On the left flank of a toy robot, a coloured surround fills an egg-shaped opening 101.3 mm high and about 74 mm wide, centred 98.5 mm above the table and cut half in the front shell and half in the rear, both 2.5 mm thick. It carries a separate dome, 79 × 55 mm, centred at 105 mm, whose two 4.6 mm posts end 7.5 mm under the body's skin at heights of 88 and 118 mm and take 2.2 mm screws from inside. The front shell offers two screw bosses facing back, with tips 19 mm ahead of the seam, 74 mm from the middle and 62 mm high, and 15, 54 and 135 mm; inside ribs at heights of 76 and 100 mm can back its edge. A hand presses the dome inward with 100 N, and 20,000 are needed a year.

The part has to go in from inside and stay put when squeezed. It is moulded in ABS and drawn sideways.

A flange reaches 2.5 mm beyond the band all round, and so laps 2.35 mm behind the opening's edge. It starts 2.65 mm under the skin, just clear of the 2.5 mm wall, so the surround cannot come out. Pressed inward, the flange lands on the shells' ribs, which share the 100 N.

The visible band stands 0.6 mm proud with a rounded edge. Inside it, a seat 1 mm under the skin carries the dome's rim, on a plate 1.9 mm thick. Two cups with 1.8 mm floors receive the dome's posts and their screws.

Two tabs reach in to the front shell's bosses. Their holes are open forks, so the surround can settle sideways before the screws are tightened.

The model, in CadQuery:

```python
"""Left arm surround."""

import math
import cadquery as cq

DRAFT = 0.6  # degrees on ribs, bosses and wells
GAP = 0.15  # round trim in its opening
BODY_ROWS = [(3, 67, 67, 76), (30, 78, 74, 86), (60, 83, 76, 89), (90, 81, 74, 87), (120, 72, 67, 79), (150, 53, 54, 60), (175, 27, 35, 34)]
ARM = (98.5, 101, 74, 0.12)
DOME = (105, 79, 55, 0.1)
ARM_PROUD = 0.6
ARM_SEAT, ARM_PLATE, ARM_FLANGE, ARM_LAP = 1, 2.9, (2.65, 4.1), 2.5  # depths under the skin, and the flange's lap
ARM_TABS = [(-19, 74, 62), (-15, 54, 135)]  # tips of the bosses that they are screwed to
DOME_POSTS = (88, 118)
DOME_SINK = 7.5
TAB_T = 1.8
SMALL = (2.2, 1.7, 2.4, 4.6)


def sin(degrees):
    return math.sin(math.radians(degrees))


def cos(degrees):
    return math.cos(math.radians(degrees))


def tan(degrees):
    return math.tan(math.radians(degrees))


def along_y(x, y, z):
    """A place whose z points along +y, and whose y points up."""
    return cq.Location(cq.Plane(origin=(x, y, z), xDir=(-1, 0, 0), normal=(0, 1, 0)))


def girth(z, inset=0):
    """Front depth, rear depth and half width of the body at a height, on one smooth curve through its rows."""
    def size(z, k):
        return sum(row[k] * math.prod((z - other[0]) / (row[0] - other[0]) for other in BODY_ROWS if other is not row) for row in BODY_ROWS)
    return [size(z, k) - inset * math.hypot(1, size(z + 0.5, k) - size(z - 0.5, k)) for k in (1, 2, 3)]


def loop(point, count):
    """A smooth closed outline through point(angle) at even angles."""
    points = [cq.Vector(*point(360 * k / count)) for k in range(count)]
    edge = cq.Edge.makeSpline(points, periodic=True, parameters=list(range(count + 1)))
    return cq.Wire.assembleEdges([edge])


def waist(z, inset=0):
    """The body's outline at height z."""
    front, rear, half = girth(z, inset)
    return loop(lambda a: ((rear if cos(a) > 0 else front) * cos(a), half * sin(a), z), 16)


def body(inset=0):
    low, high = BODY_ROWS[0][0], BODY_ROWS[-1][0]
    return cq.Workplane(obj=cq.Solid.makeLoft([waist(low + (high - low) * k / 8, inset) for k in range(9)]))


def pillar(diameter, length):
    """A drafted round: its tip on z = 0, its root below."""
    return cq.Solid.makeCone(diameter / 2 + length * tan(DRAFT), diameter / 2, length, cq.Vector(0, 0, -length))


def egg(oval, grow=0.0):
    """An arm's outline, drawn out sideways through the body's flank."""
    z, length, width, taper = oval
    lean = 33 * tan(DRAFT) if oval == ARM else 0  # the surround is the deeper of the two, and needs draft

    def outline(y, more):
        return loop(lambda a: ((width / 2 * (1 - taper * cos(a)) + more) * sin(a), -y, z + (length / 2 + more) * cos(a)), 16)
    return cq.Workplane(obj=cq.Solid.makeLoft([outline(42, grow + lean), outline(108, grow - lean)], True))


# The tips of the dome's posts, z pointing into the body
dome_post_places = [along_y(0, DOME_SINK - girth(z)[2], z) for z in DOME_POSTS]

# A drafted tab: its sizes hold on z = 0, its root lies below
grow = 2 * 16 * tan(DRAFT)
fork = cq.Workplane("YZ", origin=(0, 0, 3)).slot2D(6 + SMALL[2], SMALL[2], 90).extrude(2, both=True)  # fork for the screw
tab = (
    cq.Workplane("XY", origin=(0, 0, -16))
    .rect(TAB_T + grow, 8 + grow)
    .extrude(16 + 3, taper=DRAFT)
    .cut(fork)
)

inside = cq.Workplane("XY")
for x, y, z in ARM_TABS:
    inside = inside.union(cq.Workplane(obj=tab.val().moved(along_y(x + TAB_T / 2, -y, z))))
for place in dome_post_places:
    post = pillar(SMALL[3] + 3.4, 14).moved(place * cq.Location((0, 0, TAB_T)))
    inside = inside.union(cq.Workplane(obj=post))
inside = inside.intersect(body(2))

surround = (
    body(-ARM_PROUD)
    .intersect(egg(ARM))
    .faces("<Y")
    .edges()
    .fillet(ARM_PROUD)
    .union(body(ARM_FLANGE[0]).intersect(egg(ARM, ARM_LAP)))
    .cut(body(ARM_FLANGE[1]))
    .cut(body(ARM_PLATE).intersect(egg(ARM, -2)))
    .cut(egg(DOME, GAP).cut(body(ARM_SEAT)))
    .union(inside)
)
for place in dome_post_places:
    well = pillar(SMALL[3] + 0.3, 14).moved(place)
    screw = cq.Solid.makeCylinder(SMALL[2] / 2, TAB_T).moved(place)
    surround = surround.cut(cq.Workplane(obj=well)).cut(cq.Workplane(obj=screw))

result = surround
```
